This is the fixed half of the fold in a drone's front arm; 800 a year. Datum: a point on the arm's axis, x outward.

Inboard, it plugs into a square tube 36 mm inside that ends at x = -36. M4 screws enter from above and below at x = -42 and -66, y = ±13.

Outboard, the arm's tongue, 25.9 mm high, swings 124° on an upright 6 mm pin at x = 0, y = 12. The pin is 32 mm long with a button-head screw in each end. Two rubber friction washers slide in with the tongue. At full fold the tongue's 30° cone, which starts at x = 18.5 on 47 mm diameter, should meet a stop.

In flight a sleeve, M50 × 1.5 inside and then bored 47.15 mm, screws on from outboard over both halves. An O-ring 47 × 2 keeps it from shaking loose. Thrust is 200 N at x = 404. A 10 mm bundle of wires runs through. Spray and grit.

Thread, barrel and wire bore share one axis, so the fork is turned from 6061-T6 bar; spigot, slot and holes are milled after. Anodising resists wear from the sleeve and grit.

The spigot is 35.7 mm square and 36 mm long, an easy fit in the tube. At its first screws thrust makes 89 N m, under 20 MPa. The screws' blind threads pass beside the 24 mm wire bore without breaking into it.

Next come the O-ring groove and the M50 thread, then a 47 mm barrel that the sleeve slides over. Two ears stand 26 mm apart, 0.1 mm more than the tongue, with a 0.6 mm lead-in for the washers. Spot faces 32 mm apart sink the pin's screw heads inside the sleeve's bore.

The slot ends at x = -20.1. There its edge meets the folded tongue's cone at 124°, so the fold needs no separate stop.

CAD program (CadQuery, mm):

```python
"""Front hinge fork."""

import math
import cadquery as cq

TAP_M4 = 9.5
FRONT_FOLD = 124
PIN_D = 6
PIN_TOP = 16
PIN_SPOT = 10
PIN_OFFSET = 12
STUB_END = -36
THREAD_END = -24
SHOULDER_X = 14.5
SPIGOT, SPIGOT_L, SPIGOT_R = 35.7, 36, 3
FORK_SCREWS = [(x, y) for x in (-42, -66) for y in (-13, 13)]
LOCK_THREAD = 50
BARREL_D, WIRE_BORE = 47, 24
EAR_GAP = 26
EAR_HALF = 18
COLLAR_L = 4
EAR_CONE = (5.8, 2.5)
EAR_LEAD = 0.6
SEAT_ANGLE = 30
SEAL_BORE = 47
SEAL_X = (-34.5, -31.5)

PITCH = {3: 0.5, 4: 0.7, 5: 0.8, 6: 1, 8: 1.25}


def drill_depth(size, depth):
    return depth + 3 * PITCH[size]


def tapped(start, side, size, depth):
    """A blind tapped hole, with the tap drill's hole and point beyond it."""
    core, deep = (size - PITCH[size]) / 2, drill_depth(size, depth)
    profile = [(0, 0), (size / 2, 0), (size / 2, depth), (core, depth), (core, deep), (0, deep + 0.6 * core)]
    return (
        cq.Workplane("XZ", origin=start)
        .polyline([(r, -side * d) for r, d in profile])
        .close()
        .revolve(360, (0, 0, 0), (0, 1, 0))
    )


FORK_START = STUB_END - SPIGOT_L
FORK_PROFILE = [
    (FORK_START, LOCK_THREAD / 2),
    (SEAL_X[0], LOCK_THREAD / 2),
    (SEAL_X[0], SEAL_BORE / 2),
    (SEAL_X[1], SEAL_BORE / 2),
    (SEAL_X[1], LOCK_THREAD / 2),
    (THREAD_END - 1, LOCK_THREAD / 2),
    (THREAD_END, LOCK_THREAD / 2 - 1),
    (THREAD_END, BARREL_D / 2),
    (SHOULDER_X - EAR_CONE[1], BARREL_D / 2),
    (SHOULDER_X, BARREL_D / 2 - EAR_CONE[0]),
]
COLLAR_X = SHOULDER_X + COLLAR_L


def slot_floor(fold):
    """Where the fork's slot ends: the cone of the folded tongue stops on its edge."""
    turn, cone, edge = math.radians(fold), math.radians(fold - SEAT_ANGLE), BARREL_D / 2 - PIN_OFFSET
    x, y = COLLAR_X * math.cos(turn) - edge * math.sin(turn), COLLAR_X * math.sin(turn) + edge * math.cos(turn)
    return x + (edge - y) / math.tan(cone)


floor = slot_floor(FRONT_FOLD)

fork = (
    cq.Workplane("XY")
    .polyline([(FORK_START, WIRE_BORE / 2), *FORK_PROFILE, (SHOULDER_X, WIRE_BORE / 2)])
    .close()
    .revolve(360, (0, 0, 0), (1, 0, 0))
)

# square spigot
spigot = (
    cq.Workplane("YZ", origin=(FORK_START, 0, 0))
    .rect(SPIGOT, SPIGOT)
    .extrude(SPIGOT_L)
    .edges("|X")
    .fillet(SPIGOT_R)
)
around = cq.Workplane("YZ", origin=(FORK_START, 0, 0)).circle(LOCK_THREAD).extrude(SPIGOT_L)
fork = fork.cut(around.cut(spigot))

slot = (
    cq.Workplane("XY")
    .box(BARREL_D - floor, 2 * BARREL_D, EAR_GAP, centered=(False, True, True))
    .translate((floor, 0, 0))
)
fork = fork.cut(slot)

# lead-in for the friction washers
lead = (
    cq.Workplane("XZ")
    .polyline([
        (SHOULDER_X - EAR_LEAD - EAR_GAP / 2, 0),
        (SHOULDER_X, -EAR_GAP / 2 - EAR_LEAD),
        (SHOULDER_X, EAR_GAP / 2 + EAR_LEAD),
    ])
    .close()
    .extrude(BARREL_D, both=True)
)
fork = fork.cut(lead)

pin = cq.Workplane("XY").center(0, PIN_OFFSET).circle(PIN_D / 2).extrude(100, both=True)
fork = fork.cut(pin)

for side in (1, -1):
    # the ears' edges
    edge = (
        cq.Workplane("XY")
        .box(BARREL_D - floor, BARREL_D - EAR_HALF, 2 * BARREL_D, centered=(False, True, True))
        .translate((floor, side * (EAR_HALF + BARREL_D) / 2, 0))
    )
    spot = (
        cq.Workplane("XY", origin=(0, PIN_OFFSET, side * PIN_TOP))
        .circle(PIN_SPOT / 2)
        .extrude(side * 10)
    )
    fork = fork.cut(edge).cut(spot)
    for x, y in FORK_SCREWS:
        fork = fork.cut(tapped((x, y, side * SPIGOT / 2), side, 4, TAP_M4))

result = fork
```
